Please design the foot of a small mast that carries a drone's satellite receiver and compass, 30 g, 206 mm above a 3 mm plate. Datum is the mast's axis on top of that plate. The mast is a tube 6 mm in diameter whose lower end sits 14 mm up. The plate has two 3.4 mm holes, 20 mm to either side and 2.5 mm outboard of the axis.

Space is tight inboard. A pillar's face stands 7.5 mm from the axis, and the edge of an upper plate comes as near as 7 mm between 31 and 33 mm up. The compass must keep its heading, so the foot may not turn or be magnetic. Expect 3 g sideways. We need 400 a year.

Aluminium 6061 leaves the compass alone, and a round foot is quickest on the lathe. The load is small: 0.03 x 9.81 x 3 x 0.206 = 0.2 N m. The neighbours decide the shape.

The flange is turned 46 mm in diameter and 3 mm thick, to reach both screws. Two flats then cut it to 14.6 mm wide, which clears the pillar by 0.2 mm. Two M3 screws, 40 mm apart, fix the heading.

The column is 14 mm in diameter up to the tube's end, then tapers to 9 mm at 32 mm. Without the taper it could touch the upper plate; with it, more than 2 mm stays free. A 6.1 mm bore, 18 mm deep, takes the tube with room for adhesive. That is three times the tube's diameter, enough to hold it upright.

The model, in OpenSCAD:

```openscad
// Mast foot.

$fn = 96;

MAST_FOOT_H = 32;
MAST_SEAT = 14;
MAST_D = 6;
MAST_FOOT_D = 14;
MAST_FLANGE_D = 46;
MAST_FLANGE_T = 3;
MAST_SCREWS = [[2.5, -20], [2.5, 20]];
MAST_FOOT_PROFILE = [
    [0, 0],
    [MAST_FLANGE_D / 2, 0],
    [MAST_FLANGE_D / 2, MAST_FLANGE_T],
    [MAST_FOOT_D / 2, MAST_FLANGE_T],
    [MAST_FOOT_D / 2, MAST_SEAT],
    [4.5, MAST_FOOT_H],
    [0, MAST_FOOT_H]
];
eps = 0.01;

module foot() {
    difference() {
        intersection() {
            rotate_extrude()
                polygon(MAST_FOOT_PROFILE);
            translate([-(MAST_FOOT_D + 0.6) / 2, -MAST_FLANGE_D, 0])
                cube([MAST_FOOT_D + 0.6, 2 * MAST_FLANGE_D, MAST_FOOT_H]);
        }
        translate([0, 0, MAST_SEAT])
            cylinder(d = MAST_D + 0.1, h = MAST_FOOT_H - MAST_SEAT + eps);
        for (p = MAST_SCREWS)
            translate([p[0], p[1], -eps])
                cylinder(d = 3.2, h = MAST_FLANGE_T + 2 * eps);
    }
}

foot();
```
